- The stiff base of a weight bench's seat cushion.
- Datum: centre of its underside. It rests on two steel cross members, each 130 mm long from side to side, centred 75 mm ahead of and behind the datum. Each has two holes for M6 bolts, 100 mm apart, put in from below.
- Foam is glued on top. A vinyl cover is pulled round the edge and stapled underneath with 10 mm staples, through 1 to 2 mm of cloth.
- The cushion should be at least 240 mm wide and long. In use, the backrest sweeps to 170 mm behind the datum. Ahead, the bench's front leg, 35 mm wide and on the centreline, has its rear face 141.5 mm from the datum and its top 18 mm above it.
- Load: a 1,100 N user, who may put all of it on one side edge.
- Indoors, damp from sweat. 20,000 a year.

Staples and screw fixings both want wood, so the base is plywood, routed to outline and drilled. It measures 268 × 274 mm, which supports the cushion and stays clear of the backrest. In front, the board and 1 mm of vinyl reach 138 mm, 3.5 mm short of the leg.

Thickness follows from two things. A 10 mm staple through 1 mm of cloth goes 9 mm deep, so a 12 mm board keeps its point inside. And with 1,100 N on a side edge, 69 mm outside the cross members, the bending stress is 1,100 × 69 / (274 × 12² / 6), about 11.5 MPa, well within plywood's strength.

Four 7.7 mm holes at 100 × 150 mm take M6 tee nuts, driven in from above before the foam is glued on. The bolts pull their flanges into the wood, and they lie well away from the edges. The corners have a 35 mm radius and the lower edge a 2 mm round, so the stretched cover is neither bunched nor cut.

The part in FreeCAD (millimetres):

```python
"""Seat board. Its underside, the datum, lies at z = 1; z = 0 is the underside of the 1 mm vinyl below it."""

import FreeCAD as App
import Part
from FreeCAD import Vector

STRAP_PITCH = 100
SEAT = 276
PAD_WIDTH = 270
PAD_CORNER = 36
SEAT_BOLTS = (STRAP_PITCH, 150)
BOARD = 12
BOARD_EDGE = 2
TEE_HOLE = 7.7
VINYL = 1

width = PAD_WIDTH - 2 * VINYL
length = SEAT - 2 * VINYL
board = Part.makeBox(width, length, BOARD, Vector(-width / 2, -length / 2, VINYL))

corners = [e for e in board.Edges if e.BoundBox.ZLength > BOARD / 2]
board = board.makeFillet(PAD_CORNER - VINYL, corners)

underside = [e for e in board.Edges if e.BoundBox.ZMax < VINYL + BOARD / 2]
board = board.makeFillet(BOARD_EDGE, underside)

holes = [
    Part.makeCylinder(TEE_HOLE / 2, BOARD + 2, Vector(x, y, VINYL - 1))
    for x in (-SEAT_BOLTS[0] / 2, SEAT_BOLTS[0] / 2)
    for y in (-SEAT_BOLTS[1] / 2, SEAT_BOLTS[1] / 2)
]

result = board.cut(holes)
Part.show(result)
```
